Thirty-six sprung clips stand on a turning ring, each holding a prize of 80 g by its card. This is the fixed lower jaw. Origin: the lever's pin, with x outward from the ring's axis, which is 134 mm away.

- Ring: 3 mm thick, top at z = −13, rim at x = 21. It has a 3.4 hole at x = 11 for a 2.9 tapping screw from below, and a 4.2 hole at x = −31.
- A dish rim stands below at x = 24, top at z = −21.
- Lever: hub 7.8 wide on a 3 mm pin that grips 14 mm.
- Spring: 8 outside, 6 inside, foot at x = −13, z = −10.5, pushing 27 N.
- Rubber pad: 8 by 16 and 1.5 thick, a separate piece glued to your face, which falls 60 degrees outward from x = 24, z = −10.5. The lever's like pad closes on it with 11 N.

18,000 a year.

At 18,000 a year a mould pays, so fixing, pivot, spring seat and grip go into one ABS piece. It is a 2.5 mm plate, 11.5 mm wide at the heel and 23 at the mouth, because neighbours 10 degrees apart leave a wedge of room.

The mouth bends down at 60 degrees for 15 mm and passes outside the ring and dish rim. Friction from 11 N on two rubber faces far exceeds the prize's 0.8 N, and once the lever lifts, the card slides off.

Two 3 mm ears stand 8 mm apart for the lever's hub and 14 over their outside for the pin. A screw boss 6 mm high gives the tapping screw its thread, and a 4 mm peg in the second hole stops the jaw turning. A tapered spigot centres the spring.

The mould parts along the sole, with 1 degree of draft on plate, ears and boss; the peg, only 2.5 mm long, and the holes are straight. One side core forms both pin holes.

The part in FreeCAD (millimetres):

```python
"""Clip jaw. Moulded along z; a side core forms the pin's holes."""

from math import atan2, cos, degrees, radians, sin, tan

import FreeCAD as App
import Part
from FreeCAD import Vector

CLIP_NOSE = 36
NOSE_W = 24
CLIP_FLOOR, CLIP_WALL, DRAFT = -13, 2.5, 1
CLIP_BORE = 3.2
EAR_IN = 4
EAR_T = 3
EAR_R = 4.8
EAR_FOOT = 8
JAW_HEEL, JAW_PEG_X, JAW_PEG_D, JAW_SCREW_X = -37, -31, 4, 11
JAW_KNEE, MOUTH_SLOPE, MOUTH_L = 24, 60, 15  # the mouth points down, so that a card slides off the opened jaw
JAW_TOP = CLIP_FLOOR + CLIP_WALL
CLIP_SPRING_X = -13
TAPPING_PILOT = 2.3
LEAD_IN = 0.5


def mouth(along, above):
    """A point by its way down the jaw's sloping face."""
    slope = radians(MOUTH_SLOPE)
    return Vector(JAW_KNEE + along * cos(slope) + above * sin(slope), 0,
                  JAW_TOP - along * sin(slope) + above * cos(slope))


def plan(z, inset):
    """Outline of the jaw at height z, drawn in by the inset; the corners keep their centres."""
    radius = 2
    flare = atan2(NOSE_W / 2 - 6, CLIP_NOSE - JAW_HEEL)
    heel_x, nose_x = JAW_HEEL + radius, CLIP_NOSE - radius
    heel_y, nose_y = [6 + (x - JAW_HEEL) * tan(flare) - radius / cos(flare) for x in (heel_x, nose_x)]
    turn = degrees(flare)
    corners = [
        (heel_x, -heel_y, 180, 270 - turn),
        (nose_x, -nose_y, 270 - turn, 360),
        (nose_x, nose_y, 0, 90 + turn),
        (heel_x, heel_y, 90 + turn, 180),
    ]
    arcs = [Part.makeCircle(radius - inset, Vector(x, y, z), Vector(0, 0, 1), start, end)
            for x, y, start, end in corners]
    edges = []
    for arc, following in zip(arcs, arcs[1:] + arcs[:1]):
        edges.append(arc)
        edges.append(Part.makeLine(arc.valueAt(arc.LastParameter), following.valueAt(following.FirstParameter)))
    return Part.Wire(edges)


# Ear
lean = tan(radians(DRAFT)) * (5 - JAW_TOP)
ear_edges = Part.makePolygon([
    Vector(-EAR_R, -EAR_IN, 0),
    Vector(-EAR_FOOT, -EAR_IN, JAW_TOP),
    Vector(EAR_FOOT, -EAR_IN, JAW_TOP),
    Vector(EAR_R, -EAR_IN, 0),
]).Edges
ear_edges.append(Part.Arc(Vector(EAR_R, -EAR_IN, 0), Vector(0, -EAR_IN, EAR_R - 0.2), Vector(-EAR_R, -EAR_IN, 0)).toShape())
ear = Part.Face(Part.Wire(ear_edges)).extrude(Vector(0, -EAR_T, 0))
ear_x = -EAR_FOOT - 1
ear_draft = Part.Face(Part.makePolygon([
    Vector(ear_x, -EAR_IN, JAW_TOP),
    Vector(ear_x, -EAR_IN - lean, 5),
    Vector(ear_x, lean - EAR_IN - EAR_T, 5),
    Vector(ear_x, -EAR_IN - EAR_T, JAW_TOP),
    Vector(ear_x, -EAR_IN, JAW_TOP),
])).extrude(Vector(2 * (EAR_FOOT + 1), 0, 0))
ear = ear.common(ear_draft)

# Drafted blank
blank = Part.makeLoft([
    plan(CLIP_FLOOR - MOUTH_L, 0),
    plan(CLIP_FLOOR + MOUTH_L, 2 * MOUTH_L * tan(radians(DRAFT))),
], True, True)

# Section of the folded sheet, with an inside radius of 1
inner, outer = 1, 1 + CLIP_WALL
half = radians(MOUTH_SLOPE / 2)
reach = outer * tan(half)
bend = Vector(JAW_KNEE - reach, 0, JAW_TOP - outer)
middle = Vector(sin(half), 0, cos(half))
top_bend = bend + Vector(0, 0, outer)
floor_bend = bend + Vector(0, 0, inner)
top_heel = Vector(JAW_HEEL, 0, JAW_TOP)
floor_heel = Vector(JAW_HEEL, 0, CLIP_FLOOR)
section = Part.Wire([
    Part.makeLine(mouth(MOUTH_L, 0), mouth(reach, 0)),
    Part.Arc(mouth(reach, 0), bend + middle * outer, top_bend).toShape(),
    Part.makeLine(top_bend, top_heel),
    Part.makeLine(top_heel, floor_heel),
    Part.makeLine(floor_heel, floor_bend),
    Part.Arc(floor_bend, bend + middle * inner, mouth(reach, -CLIP_WALL)).toShape(),
    Part.makeLine(mouth(reach, -CLIP_WALL), mouth(MOUTH_L, -CLIP_WALL)),
    Part.makeLine(mouth(MOUTH_L, -CLIP_WALL), mouth(MOUTH_L, 0)),
])
sheet = Part.Face(section).extrude(Vector(0, 2 * NOSE_W, 0))
sheet.translate(Vector(0, -NOSE_W, 0))
part = blank.common(sheet)

# Bosses for the screw and the spring
screw_boss = Part.makeCone(6.4 / 2, 6.4 / 2 - 6 * tan(radians(DRAFT)), 6, Vector(JAW_SCREW_X, 0, JAW_TOP))
spring_boss = Part.makeCone(5.6 / 2, 5.6 / 2 - 2.5 * tan(radians(10)), 2.5, Vector(CLIP_SPRING_X, 0, JAW_TOP))

# Peg with its lead-in
peg = Part.makeCylinder(JAW_PEG_D / 2, 2.5, Vector(JAW_PEG_X, 0, CLIP_FLOOR - 2.5))
peg = peg.makeChamfer(LEAD_IN, [e for e in peg.Edges if e.CenterOfMass.z < CLIP_FLOOR - 2])

part = part.multiFuse([
    ear,
    ear.mirror(Vector(0, 0, 0), Vector(0, 1, 0)),
    screw_boss,
    spring_boss,
    peg,
]).removeSplitter()

# Holes for the screw and the pin
pilot = Part.makeCylinder(TAPPING_PILOT / 2, 2 * MOUTH_L, Vector(JAW_SCREW_X, 0, CLIP_FLOOR - MOUTH_L))
bore = Part.makeCylinder(CLIP_BORE / 2, 2 * NOSE_W, Vector(0, -NOSE_W, 0), Vector(0, 1, 0))
part = part.cut(pilot).cut(bore)

result = part
Part.show(result)
```
